Eight soft ring rolls, 18 mm deep and stacked against a velvet-lined back, need a ledge under them that carries up to 15 N. The ledge spans two case sides 366 mm apart, each with a groove 6.2 mm high and 6 mm deep that ends in a half-round 27.1 mm in front of the lining, and the ledge's front edge stays in view. Earrings hang from bars on the closed door, 47 mm in front of the lining, and must keep 20 mm of free depth; the product is made 20,000 times a year.

The free depth leaves at most 27 mm for the ledge, and the rolls need 18. It takes all 27, which leaves the earrings their 20 mm. A square ledge 24 mm deep would carry the rolls too, but it would stop 3.1 mm short of the grooves' round front ends and leave a hole in view at each side. So the front edge is a half-round of 3 mm radius, which fills the grooves to within 0.1 mm. The 24 mm of flat top behind it carries the rolls fully.

It is solid oak, because the front edge shows and faced board would need a strip to hide its core. The 6 mm thickness suits the grooves. Its length of 377.2 mm enters both by nearly their full depth, with 0.8 mm of end play so that the case closes.

Under 15 N spread along it, the stress is 15 x 366 / 8 / 155 = 4.4 MPa. The sag would be about 2 mm on loose ends, and less once glued.

The model, in FreeCAD:

```python
"""Pad shelf. A ledge under the ring pad, narrow so that earrings hang clear of it."""

import FreeCAD as App
import Part
from FreeCAD import Vector

END_PLAY = 0.4  # on lengths that go between two walls
WIDTH = 396
WALL, HOUSING = 15, 6
INNER = WIDTH - 2 * WALL
HOUSED_L = INNER + 2 * HOUSING
SHELF_T = 6
PAD_SHELF_D = 24  # the flat, behind the round nose
NOSE_R = SHELF_T / 2  # fills the round front ends of the grooves in the sides
SHELF_L = HOUSED_L - 2 * END_PLAY

# The outline seen from the end, with the front toward -Y
x = -SHELF_L / 2
back_top = Vector(x, PAD_SHELF_D / 2, 0)
front_top = Vector(x, -PAD_SHELF_D / 2, 0)
nose = Vector(x, -PAD_SHELF_D / 2 - NOSE_R, -NOSE_R)
front_bottom = Vector(x, -PAD_SHELF_D / 2, -SHELF_T)
back_bottom = Vector(x, PAD_SHELF_D / 2, -SHELF_T)
outline = Part.Wire([
    Part.LineSegment(back_top, front_top).toShape(),
    Part.Arc(front_top, nose, front_bottom).toShape(),
    Part.LineSegment(front_bottom, back_bottom).toShape(),
    Part.LineSegment(back_bottom, back_top).toShape(),
])
result = Part.Face(outline).extrude(Vector(SHELF_L, 0, 0))
Part.show(result)
```
